The housing of a 250 mm axial fan guides the air and carries the motor. Depths run along the axis from its inlet face. The blades turn at 2,500 rpm between 17 and 59 mm. The 3 kg motor stands on a seat at 70 mm, with its centre of mass 40 mm ahead of it; it has a 29.5 mm spigot, a shaft end 6 mm long and four M4 screws on a 58 mm circle. Its cable comes out of the seat face through a 12 mm grommet, 27 mm from the axis toward one corner and 22 mm across on the terminals' side, and leaves the ring at that corner. At the inlet a plastic carrier with a 270 mm mouth is held by four M5 screws on a 208.6 mm square, and located by eight 3.5 mm pegs at (±128, ±74) and (±74, ±128). A wire guard uses the same screw square at the outlet, 80 mm deep. The ring also carries terminals (two M3), a capacitor and an earth lug (M4 each). All of it passes a 292 mm square hole. 20,000 a year.

Die-cast A380 makes bore, struts and motor seat one piece, so no bracket joint adds to the tip gap. The bore narrows from 256 to 254 mm, which leaves 2 to 3 mm around the blades and gives draft. Both ends open to 270 mm, matching the carrier's mouth.

Four struts, 10 mm deep and 6 mm wide at the base, hold the seat. The motor's weight gives 30 N x 40 mm = 1,200 Nmm. If only two struts carried it, each would see 600 Nmm on about 76 mm³, or 8 MPa.

The seat is a dish with a 3 mm floor and a closed cap in the middle, which centres the spigot and covers the rear bearing. The 280 mm square flanges are 2.5 mm thick, with raised pads and gussets at the M5 threads. Four slides form these corners. Peg holes are 4.5 mm, and all threads are drilled and tapped afterwards.

The model, in CadQuery:

```python
"""Wall ring. The inlet face is at z = 0; x runs through a corner, 45 degrees from the sides along which the pegs are measured."""

from math import cos, radians, sin, tan
import cadquery as cq

DRAFT = 1
LEAN = tan(radians(DRAFT))
CATCH_Y = 74
PEG_X = 128
FAN, FAN_D, FAN_CORNERS, FAN_FLANGE, RING_R = 280, 80, 320, 2.5, 130.5
BOLT_R, PAD_H = 147.5, 6.5  # four M5 on the 208.6 square of 280 mm fans
HOLE_X, HOLE_Y, HOLE_D = 128.5, 65.5, 4.5  # the hole behind the terminal strip takes a tie for the supply cable
FLARE, GUSSET_Y, GUSSET_TIP, GUSSET_H = 12, 18, 154, 22
NOTCH_Y = (12, 25)
THROAT_R, BELL_R, SEAT_AT, SEAT_R, SEAT_T, CAP_R, STRUT_Y = 127, 135, 70, 52, 3, 18, 28
SHELF_R, SHELF_ANGLE = 134.3, 20  # pads for strip and capacitor
POLE_PITCH = 10
STRIP_AT = 26
EARTH_AT = 54
TAB_AT = 56
MOTOR_BOLT_R = 29
LEAD_HOLE, LEAD_HOLE_D = (27, 22), 9


def pairs(x, y):
    """Eight places: two on each side of a square."""
    return [place for a in (x, -x) for b in (y, -y) for place in ((a, b), (b, a))]


def turn_z(part, angle):
    """The part turned about the fan's axis."""
    return part.rotate((0, 0, 0), (0, 0, 1), angle)


def revolved(points, corners, radius):
    """A profile of (r, z) points, its selected corners rounded, revolved about the fan's axis."""
    profile = cq.Sketch().polygon([*points, points[0]]).vertices(corners).fillet(radius)
    return cq.Workplane("XZ").placeSketch(profile).revolve(360, (0, 0, 0), (0, 1, 0))


def flared(base, width, height, depth, angle):
    """A block on a workplane, its four sides spreading by the angle."""
    spread = 2 * abs(depth) * tan(radians(angle))
    return (
        base.rect(width, height)
        .workplane(offset=depth)
        .rect(width + spread, height + spread)
        .loft(ruled=True)
    )


def ring_outline():
    """Half the ring's outside as (r, z), from the flange's edge to the barrel; the flange is drafted for the slides."""
    return [(FAN_CORNERS / 2, FAN_FLANGE), (BELL_R + 1, FAN_FLANGE + 0.5), (RING_R, FLARE)]


def ring_corner(gussets, high, rib_head=True):
    """Screw pad, gussets and rib head of one corner, standing on a flange at z = 0."""
    root = RING_R - 4
    corner = cq.Workplane("XY")
    for r, h in ((7.5, PAD_H - 1.5), (5.5, PAD_H)):
        below = (
            cq.Workplane("XZ")
            .polyline([
                (BOLT_R - 30, 0),
                (BOLT_R + 30, 0),
                (BOLT_R + 30, h - 30 * LEAN),
                (BOLT_R - 30, h + 30 * LEAN),
            ])
            .close()
            .extrude(20, both=True)
        )
        step = (
            cq.Workplane("XY", origin=(0, 0, 1))
            .moveTo(root, -r - 1)
            .lineTo(BOLT_R, -r)
            .threePointArc((BOLT_R + r, 0), (BOLT_R, r))
            .lineTo(root, r + 1)
            .close()
            .extrude(h)
            .intersect(below)
        )
        corner = corner.union(step)
    fins = [(y, (2, high + 2), GUSSET_TIP, (2, 3.2)) for y in gussets] + [(0, (12, 31), 143, (13, 22))] * rib_head
    for y, (z0, z1), reach, (tip0, tip1) in fins:
        fin = (
            cq.Workplane("YZ", origin=(root, y, (z0 + z1) / 2))
            .rect(2.8, z1 - z0)
            .workplane(offset=reach - root)
            .center(0, (tip0 + tip1 - z0 - z1) / 2)
            .rect(1.5, tip1 - tip0)
            .loft()
        )
        corner = corner.union(fin)
    return corner


def ring_air():
    """The air's way through the ring, round the motor seat and its four struts."""
    throat = (THROAT_R + 1, FAN_D - SEAT_AT - 1)
    air = revolved(
        [
            (0, 0),
            (BELL_R, 0),
            throat,
            (THROAT_R, SEAT_AT),
            (BELL_R, FAN_D),
            (SEAT_R - 0.5, FAN_D),
            (SEAT_R, SEAT_AT),
            (0, SEAT_AT),
        ],
        cq.selectors.NearestToPointSelector((*throat, 0)),
        10,
    )
    inset = (FAN_D - SEAT_AT) / tan(radians(84))
    strut = (
        cq.Workplane("YZ")
        .polyline([
            (STRUT_Y - 3, SEAT_AT),
            (STRUT_Y + 3, SEAT_AT),
            (STRUT_Y + 3 - inset, FAN_D),
            (STRUT_Y - 3 + inset, FAN_D),
        ])
        .close()
        .extrude(FAN / 2)
    )
    for angle in range(0, 360, 90):
        air = air.cut(turn_z(strut, angle))
    return air


def cable_notch():
    """Where the motor cable leaves the ring."""
    base = cq.Workplane("XY", origin=(THROAT_R - 10 + FAN_D / 2, sum(NOTCH_Y) / 2, SEAT_AT + SEAT_T))
    return flared(base, FAN_D, NOTCH_Y[1] - NOTCH_Y[0], FAN_D - SEAT_AT, 2)


def on_shelf(side, z):
    """A workplane on the terminal strip's (1) or the capacitor's (-1) shelf: z outward, y along the fan's axis."""
    angle = radians(side * SHELF_ANGLE)
    return cq.Workplane(
        cq.Plane(
            origin=(SHELF_R * cos(angle), SHELF_R * sin(angle), z),
            xDir=(-sin(angle), cos(angle), 0),
            normal=(cos(angle), sin(angle), 0),
        )
    )


STRIP_SCREWS = (STRIP_AT - POLE_PITCH, STRIP_AT + POLE_PITCH)
SHELF_HOLES = [(1, z, 3) for z in STRIP_SCREWS] + [(1, EARTH_AT, 4), (-1, TAB_AT, 4)]


def ring_casting():
    front = ring_outline()
    rear = [(r, FAN_D - z) for r, z in reversed(front)]
    middle, floor = (0, 0, FAN_D / 2), SEAT_AT + SEAT_T
    inlet_corner = ring_corner((-GUSSET_Y, GUSSET_Y), FLARE + 2, rib_head=False)
    outlet_corner = ring_corner((-GUSSET_Y, GUSSET_Y), GUSSET_H).mirror("XY", middle)
    cable_corner = ring_corner((-GUSSET_Y,), GUSSET_H).mirror("XY", middle)

    ring = revolved(
        [(0, 0), (FAN_CORNERS / 2, 0), *front, *rear, (FAN_CORNERS / 2, FAN_D), (0, FAN_D)],
        cq.selectors.BoxSelector((RING_R - 1, 0, -1), (FAN / 2, FAN_D, 1)),
        4,
    )
    square = cq.Workplane("XY").box(FAN, FAN, FAN_D, centered=(True, True, False))
    ring = ring.intersect(turn_z(square, 45))
    for angle in range(0, 360, 90):
        ring = ring.union(turn_z(inlet_corner, angle))
    for angle in (90, 180, 270):
        ring = ring.union(turn_z(outlet_corner, angle))
    ring = ring.union(cable_corner)

    for turn, reach in ((0, RING_R + 4), (45, FAN / 2)):  # low ribs in the corners, high ones on the flats
        flank = [(RING_R - 1, 3), (RING_R + 0.8, 1.5), (reach, 1.1)]
        rib = (
            cq.Workplane("XY", origin=(0, 0, 1))
            .polyline([(x, -y) for x, y in flank] + flank[::-1])
            .close()
            .extrude(FAN_D - 2)
        )
        for angle in range(0, 360, 90):
            ring = ring.union(turn_z(rib, turn + angle))
    for side in (1, -1):
        ring = ring.union(flared(on_shelf(side, FAN_D / 2 - 4), 8, 54, THROAT_R + 1.5 - SHELF_R, 25))
    ring = ring.cut(ring_air()).cut(cable_notch())

    # the seat is a dish, with a cap that centres the motor's spigot
    rounded = cq.selectors.BoxSelector((1, SEAT_AT + 1, -1), (SEAT_R, FAN_D - 1, 1))
    dish = [(CAP_R, floor), (SEAT_R - 3.5, floor), (SEAT_R - 3, FAN_D), (CAP_R - 0.5, FAN_D)]
    cap = [(0, SEAT_AT), (CAP_R - 3, SEAT_AT), (CAP_R - 3.5, FAN_D - SEAT_T), (0, FAN_D - SEAT_T)]
    for hollow in (dish, cap):
        ring = ring.cut(revolved(hollow, rounded, 1))

    # gap in its rim for the cable
    gap = cq.Workplane("XY", origin=(SEAT_R - 8, LEAD_HOLE[1] - 1.5, floor + 1))
    ring = ring.cut(flared(gap, 20, 8, FAN_D - floor, 3))

    seat_holes = (
        cq.Workplane("XY", origin=(0, 0, SEAT_AT))
        .polarArray(MOTOR_BOLT_R, 0, 360, 4)
        .circle(HOLE_D / 2)
        .moveTo(*LEAD_HOLE)
        .circle(LEAD_HOLE_D / 2 + 2)
        .extrude(SEAT_T, taper=-3)
    )
    ring = ring.cut(seat_holes)

    for z, places in ((0, pairs(PEG_X, CATCH_Y)), (FAN_D - 3, pairs(HOLE_X, HOLE_Y))):
        holes = cq.Workplane("XY", origin=(0, 0, z)).pushPoints(places).circle(HOLE_D / 2).extrude(3)
        ring = ring.cut(turn_z(holes, 45))
    return ring


ring = ring_casting().cut(
    cq.Workplane("XY").polarArray(BOLT_R, 0, 360, 4).circle(2.5).extrude(FAN_D)
)
for side, z, d in SHELF_HOLES:
    ring = ring.cut(on_shelf(side, z).circle(d / 2).extrude(-(SHELF_R - THROAT_R + 1)))

result = ring
```
